Installers fit neutral and earth terminal bars of several lengths above the top row of breakers. They need something to screw them to: 10,000 a year.

From the centre of the bars' line:
- Two brackets with M5 threads at ±100. Their seats are 19 mm high and 11.5 in front of the back panel. Each has a 6 mm hole 12.5 to either side of its thread.
- The bars' insulators take M4 screws from the front.
- Breakers end 44.5 below the line, and the wires need 40 of that; bars are 9 wide. The roof is 24.7 above.
- The piece enters through an opening 268 wide, then moves up behind a lip.
- Someone may push 50 N toward the wall at mid-length.
- It must be earthed through its fixing screws.

A flat strip would be too weak over the 200 mm between brackets: 23 mm wide and 1.21 thick, it would see about 440 MPa under 50 N. I fold 8 mm flanges along both edges, pointing back. The channel then sees 50 x 200 / 4 x 5.9 / 231 = 64 MPa and bends about 0.17 mm. Its flanges are 20.6 apart inside, so they straddle the 19 mm seats.

Ten M4 collars at 25 pitch let bars of several lengths find two screws. Each collar is 1.3 deep behind the sheet, for three and a half threads. The ones beside the fixings fall at ±87.5 and ±112.5, exactly where the brackets have their 6 mm holes, and the 5.2 mm collars pass through.

The length is 265, to enter the opening. The fixing holes are 5.5. I punch, collar and tap it on the turret press and fold it on the brake, in galvanised DX51D, which needs no paint and so earths through its screws.

The model, in FreeCAD:

```python
"""Bar carrier, centred on the bars' line. Its front face lies on z = 0, and z points to the back panel."""

import FreeCAD as App
import Part
from FreeCAD import Vector

SCREW_D = 4
RAIL_LENGTH = 265
SLOT_PITCH = 25
SUPPORT_X = 4 * SLOT_PITCH
COLLAR_H = 1.3  # round the tapped holes, behind the sheet
CARRIER_W, CARRIER_H, CARRIER_T, CARRIER_HOLES, CARRIER_FIXING = 23, 8, 1.21, 10, 5.5


def rounded_bar(width, height, z, radius):
    """A bar along x, standing on z, with its two long bottom edges rounded."""
    bar = Part.makeBox(RAIL_LENGTH, width, height, Vector(-RAIL_LENGTH / 2, -width / 2, z))
    edges = [e for e in bar.Edges
             if abs(e.CenterOfMass.z - z) < 1e-6 and abs(e.Length - RAIL_LENGTH) < 1e-6]
    return bar.makeFillet(radius, edges)


def channel(width, height, t):
    """A sheet with both edges bent up, from its outside sizes."""
    # The middle line of the sheet bends at 1.5 * t
    outside = rounded_bar(width, height, 0, 2 * t)
    inside = rounded_bar(width - 2 * t, height, t, t)
    return outside.cut(inside)


# Its tapped collars take the installer's earth bar and shrouded neutral bar
collars = []
holes = []
for i in range(CARRIER_HOLES):
    x = (i - (CARRIER_HOLES - 1) / 2) * SLOT_PITCH
    collars.append(Part.makeCylinder((SCREW_D + CARRIER_T) / 2, CARRIER_T + COLLAR_H, Vector(x, 0, 0)))
    holes.append(Part.makeCylinder(SCREW_D / 2, CARRIER_H + 2, Vector(x, 0, -1)))
for x in (-SUPPORT_X, SUPPORT_X):
    holes.append(Part.makeCylinder(CARRIER_FIXING / 2, CARRIER_H + 2, Vector(x, 0, -1)))

carrier = channel(CARRIER_W, CARRIER_H, CARRIER_T)
carrier = carrier.multiFuse(collars).removeSplitter()
carrier = carrier.cut(holes).removeSplitter()

result = carrier
Part.show(result)
```
